We lift the welded column onto its carriage with one crane hook, and it must hang upright. Design the lug for that hook. The column weighs about 750 kg; allow for twice that when the crane jerks. The lug stands on the column's curved back, a 6 mm skin, with its middle directly over the centre of mass. There the skin slopes 15° and curves outward with a radius of 6 m. Two cross ribs, 10 mm thick, lie under the skin, one 102 mm down the slope from the lug's middle and one 63 mm up it. The shackle has a 28 mm pin and a 43 mm jaw. The lug stays on the column for later moves, indoors and painted. One per machine, 40 a year.

One hook and a known centre of mass ask for a single upright plate, standing along the slope. I cut it by laser from 15 mm S235 and weld it on.

Its lower edge follows the skin's curve, so the fillet welds have no gap to fill. The foot is about 190 mm long and so ends near the two ribs: the pull goes into them, not into the middle of a 6 mm skin. From there the plate narrows to a top rounded at 40 mm.

The hole is 32 mm, 4 mm over the pin, and sits 50 mm above the skin at the lug's middle, directly over the centre of mass. At least 29 mm of plate remains round it. With 15 kN, the pin presses on the plate with 36 N/mm² (15,000 / (28 × 15)), and shear toward the edge is about 17 N/mm². The plate fits the jaw with room to swing.

The model, in CadQuery:

```python
"""Lifting lug, drawn lying flat in the machine's coordinates.

x runs level, toward the low end of the slope; y is the height above the floor; z is the plate's thickness.
The lug's middle is at x = -400, where the skin lies at y = 2859.
"""

import math
import cadquery as cq

ARM_Y = -1740
BACK_Y = 620
SIDE_T = 8
NAPE_Z = 2486
HOOD_Z = 3058
PAD_W = 344
HOOD_Y1 = ARM_Y + PAD_W / 2 - SIDE_T
NAPE = [(BACK_Y, NAPE_Z), (-545, 2975, 6000), (HOOD_Y1 + 0.5, HOOD_Z)]
LIFTING_LUG, LIFTING_LUG_T, LIFTING_LUG_AT, LIFTING_HOLE = [(-130, -60), (130, -60), (0, 130, 40)], 15, (745, -400, 2860), (32, 50)  # over the column's centre of mass


def arc_centre(before, corner, after):
    """The centre of the arc that rounds a corner (x, y, radius)."""
    p = cq.Vector(*corner[:2])
    a, b = (cq.Vector(*before) - p).normalized(), (cq.Vector(*after) - p).normalized()
    return p + (a + b).normalized() * (corner[2] / math.sin(a.getAngle(b) / 2))


(_, y, z), (d, high) = LIFTING_LUG_AT, LIFTING_HOLE
nape_centre = arc_centre(*NAPE)

# the column under the lug, bounded by the nape's arc
column = (
    cq.Workplane("XY")
    .moveTo(nape_centre.x, nape_centre.y)
    .circle(NAPE[1][2])
    .extrude(LIFTING_LUG_T)
)

lug = (
    cq.Workplane("XY")
    .polyline([(y + dy, z + dz) for dy, dz, *_ in LIFTING_LUG])
    .close()
    .extrude(LIFTING_LUG_T)
    .edges("|Z and >Y")
    .fillet(LIFTING_LUG[2][2])
    .cut(column)
    .faces(">Z")
    .workplane(origin=(y, z + high, 0))
    .hole(d)
)

result = lug
```
